- Joins a winch's two end housings from below and carries its rope guide in front.
- Datum: underside, below the drum's axis; x along the drum, y to the rear.
- Vehicle bracket below: M8 screws at x ±62, y ±38 pass up into the housings.
- Housing soles on top: y 28 to 48 on both sides, x 42 to 88 and −42 to −72.
- Drum flanges: radius 51 mm, axis 61 mm up.
- Rope guide: 140 mm wide, its upright back face at y −70, with M8 screws at x ±61, 17 mm up.
- Rope crosses y −70 within x ±33, at least 23 mm up.
- Braces 4 mm thick stand behind the guide's seat: at x ±36, reaching back to y −28, and at x ±48, reaching back to y −48.
- Load on the guide: 2.3 kN vertically 18 mm ahead of its back face, or sideways 41 mm ahead.
- Wound home, the rope's stopper pushes the guide rearward with 5.2 kN, half of it 19 mm up and half 53 mm up; the braces at x ±48 bear on the housings against this.
- Mud and road salt.
- 20,000 a year.

The plate has to tie two housings together and offer an upright face for the rope guide, so I fold both from one 3 mm S355 blank, with 3 mm inside bends, then paint it. Stamping suits 20,000 a year.

The front edge turns up into a lip at y −70. It is only 18 mm high in the middle, 5 mm below the lowest rope, and rises to 31 mm from x ±41 outward, which puts metal all round the guide's screws. The flat widens to 140 mm there to match the guide.

Two ribs, 5.5 mm high at y ±17, run the whole length and stiffen the plate between the housings. They fit between the soles, which start at y 28, and stay about 3 mm clear of the drum's flanges. In front of them the sheet is flat for the braces. All six holes are 9 mm, the normal clearance for M8.

The model, in CadQuery:

```python
"""Base plate."""

import math

import cadquery as cq

INNER = 42  # the housings' inner faces from the middle
FOOT = 58
MOTOR_BODY = 46
MOUNT_X, MOUNT_Y = 124, 76  # ATV winch pattern 124 x 76, M8
GEAR_FOOT = 30
SHEET, BEND_R = 3, 3
BASE_HALF, RIB_Y, RIB_TOP, RIB_H = 50, 17, 7, 5.5
BASE_X = (-INNER - GEAR_FOOT, INNER + MOTOR_BODY)
TONGUE, FLARE_Y = 54, 62  # the tongue's edge on the motor's side at its root, from the middle, and where it is as wide as the fairlead
LIP_H, EAR_H, EAR_X = 18, 31, (31, 41)  # the lip is low under the rope and rises to an ear at each side
M8_HOLE = 9
FAIR_Y, FAIR_DROP, FAIR_W = 70, 25, 140
FAIR_BOLT = (61, -19)


def pair(x, y):
    return (x, y), (-x, y)


def folded(thickness, radius, *points):
    """The section of a bent sheet, along its middle line."""
    points = [cq.Vector(*point) for point in points]
    ways = [(b - a).normalized() for a, b in zip(points, points[1:])]

    def side(distance):
        """One face of the sheet: its start, the two ends of each bend, its end."""
        shifts = [cq.Vector(-way.y, way.x) * distance for way in ways]
        line = [points[0] + shifts[0]]
        for i, corner in enumerate(points[1:-1]):
            reach = (radius + thickness / 2) * math.tan(ways[i].getAngle(ways[i + 1]) / 2)
            line.append(corner - ways[i] * reach + shifts[i])
            line.append(corner + ways[i + 1] * reach + shifts[i + 1])
        line.append(points[-1] + shifts[-1])
        return [(p.x, p.y) for p in line]

    left, right = side(thickness / 2), side(-thickness / 2)
    section = cq.Workplane("YZ").moveTo(*right[0])
    for line in (left, right[::-1]):
        section = section.lineTo(*line[0])
        for start, end in zip(line[1:-1:2], line[2:-1:2]):
            section = section.lineTo(*start).tangentArcPoint(end, relative=False)
        section = section.lineTo(*line[-1])
    return section.close()


def base_line():
    """The middle line of the base's section, from the lip to the back edge."""
    rib = [(-RIB_TOP / 2 - RIB_H, 0), (-RIB_TOP / 2, RIB_H), (RIB_TOP / 2, RIB_H), (RIB_TOP / 2 + RIB_H, 0)]
    line = [(SHEET / 2 - FAIR_Y, EAR_H - SHEET / 2), (SHEET / 2 - FAIR_Y, 0), *[(y + at, z) for at in (-RIB_Y, RIB_Y) for y, z in rib], (BASE_HALF, 0)]
    return [(y, z + SHEET / 2) for y, z in line]


def lip_top():
    """The lip's upper edge from left to right, seen from the front."""
    half = [(EAR_X[0], LIP_H), (EAR_X[1], EAR_H), (FAIR_W / 2, EAR_H)]
    return [(-x, z) for x, z in half[::-1]] + half


def base_plan(front):
    """The base from above. front: the corners of its front edge."""
    (left, right), edge, flare = BASE_X, BASE_HALF, FLARE_Y
    return [(right, edge), (left, edge), (left, -edge), (-FAIR_W / 2, -flare), *front, (FAIR_W / 2, -flare), (TONGUE, -edge), (right, -edge)]


LIP_BOLT_Z = FOOT + SHEET - FAIR_DROP + FAIR_BOLT[1]

front = (
    cq.Workplane("XZ", origin=(0, SHEET - FAIR_Y, 0))
    .polyline([*pair(FAIR_W / 2, 0)[::-1], *lip_top()[::-1]])
    .close()
    .extrude(SHEET)
    .edges("|Y")
    .edges("not <Z")
    .fillet(2)
)
plan = (
    cq.Workplane("XY")
    .polyline(base_plan(pair(-FAIR_W / 2, -FAIR_Y - SHEET)))
    .close()
    .extrude(LIP_H / 2)
    .edges("|Z")
    .fillet(2)
)
mount_holes = cq.Workplane("XY").rarray(MOUNT_X, MOUNT_Y, 2, 2).circle(M8_HOLE / 2).extrude(SHEET)
lip_holes = (
    cq.Workplane("XZ", origin=(0, SHEET - FAIR_Y, 0))
    .pushPoints(pair(FAIR_BOLT[0], LIP_BOLT_Z))
    .circle(M8_HOLE / 2)
    .extrude(SHEET)
)

base = (
    folded(SHEET, BEND_R, *base_line())
    .extrude(BASE_X[1], both=True)
    .intersect(front.union(plan))
    .cut(mount_holes)
    .cut(lip_holes)
)

result = base
```
